When a 100 t rail cart meets its end stop, each buffer pushes on the frame's end plate with up to 60 kN, 30 mm below the underside of the girder behind it. Brackets in pairs, centred 50 mm to each side of the buffer's axis, must lead that push into the girder. They stand in the corner between the end plate's inner face and the girder's underside, where a weld seam runs. The buffer is 125 mm in diameter, and its M16 nut between the brackets must stay within reach of a socket. The place is open to rain. The shop makes 160 a year.

With two brackets to a buffer, each takes 30 kN. The force runs along the girder, so the bracket is long and low: 320 mm along the underside and 130 mm down the end plate. It reaches past the buffer's lower edge, which lies 92.5 mm below the girder.

It is laser cut from 15 mm S235. The weld to the girder is 305 mm long, so shear is 30,000 / (305 x 15) = 7 MPa, and the 30 mm offset adds about 4 MPa. That leaves a wide margin for a crooked blow on one side.

The lower edge slopes up to a 20 mm toe, so the force fades into the girder without a hard end. The inner corner is cut by 15 mm to clear the seam. Between a pair, 85 mm stays free for the nut and its socket.

CAD program (FreeCAD, mm):

```python
"""Buffer gusset. X runs in from the end plate, along the underside of the girder."""

import FreeCAD as App
import Part
from FreeCAD import Vector

WEB_T = 15
GUSSET_L = 320
GUSSET_H = 130
GUSSET_TOE = 20

corners = [(WEB_T, 0), (GUSSET_L, 0), (GUSSET_L, -GUSSET_TOE), (GUSSET_TOE, -GUSSET_H), (0, -GUSSET_H), (0, -WEB_T)]
points = [Vector(x, y, -WEB_T / 2) for x, y in corners]
outline = Part.Face(Part.makePolygon(points + points[:1]))
gusset = outline.extrude(Vector(0, 0, WEB_T))

result = gusset
Part.show(result)
```
